A slider in a fan is held open by a springy finger that follows a cam on its face. Datum: the finger's fixing screw (2.9 mm), x toward the slider, y up.

- The slider's face stands at x 7.6, and its cam ribs rise 3 mm from it.
- Latched, the cam's notch is at y 67 and pulls the finger's tip upward with 12 N.
- On its way round, the cam pushes the tip 8 mm to one side and 3 mm to the other, square to x and y. The tip must spring back by itself.
- A guide slot, 1.2 mm wide, is centred at x 2.1, y 22. A fixed rib at y 63, with its face at x 1.4, can back the finger up.
- The place is damp, and the cord is pulled several times a day for years.
- 50,000 fans a year, one each.

The finger has to be strong along its length and soft sideways, which suits a straight wire loaded in tension. I bend it from 1 mm stainless spring steel (301), all in one plane: an open eye round the screw, a straight shank, and a tip turned toward the cam.

Sideways, the whole 67 mm length bends. At 8 mm the stress is 3 × 190,000 × 1 × 8 / (2 × 67²) ≈ 510 MPa, which spring wire bears. At half the length it would be four times as much.

The tip reaches 5.2 mm from the shank and ends 0.3 mm short of the slider's face, so it fills the cam's ribs without rubbing. Latched, 12 N acts about 3.9 mm from the shank: 12 × 3.9 / 0.098 ≈ 480 MPa. The fixed rib, 0.2 mm behind the shank, keeps the tip from backing out.

CAD program (FreeCAD, mm):

```python
"""Latch wire."""

import math

import FreeCAD as App
import Part
from FreeCAD import Vector

ARM_X = 151.5
SLIDER_T = 3
WIRE_D = 1
WIRE_EYE = 2.1
WIRE_BEND = 2
WIRE_X = 144.5
WIRE_L = 67
WIRE_TIP = ARM_X - SLIDER_T / 2 - 0.3 - WIRE_X

tip = Vector(WIRE_EYE + WIRE_TIP, WIRE_L, 0)
bend_start = Vector(WIRE_EYE + WIRE_BEND, WIRE_L, 0)
bend_mid = Vector(
    WIRE_EYE + WIRE_BEND * (1 - math.sqrt(0.5)),
    WIRE_L - WIRE_BEND * (1 - math.sqrt(0.5)),
    0,
)
bend_end = Vector(WIRE_EYE, WIRE_L - WIRE_BEND, 0)
eye_start = Vector(WIRE_EYE, 0, 0)
eye_mid = Vector(0, -WIRE_EYE, 0)
eye_end = Vector(-WIRE_EYE, 0, 0)
tail = Vector(-WIRE_EYE, 2 * WIRE_EYE, 0)

path = Part.Wire([
    Part.LineSegment(tip, bend_start).toShape(),
    Part.Arc(bend_start, bend_mid, bend_end).toShape(),
    Part.LineSegment(bend_end, eye_start).toShape(),
    Part.Arc(eye_start, eye_mid, eye_end).toShape(),
    Part.LineSegment(eye_end, tail).toShape(),
])

profile = Part.Wire(Part.Circle(tip, Vector(1, 0, 0), WIRE_D / 2).toShape())
wire = path.makePipeShell([profile], True, False)

result = wire
Part.show(result)
```
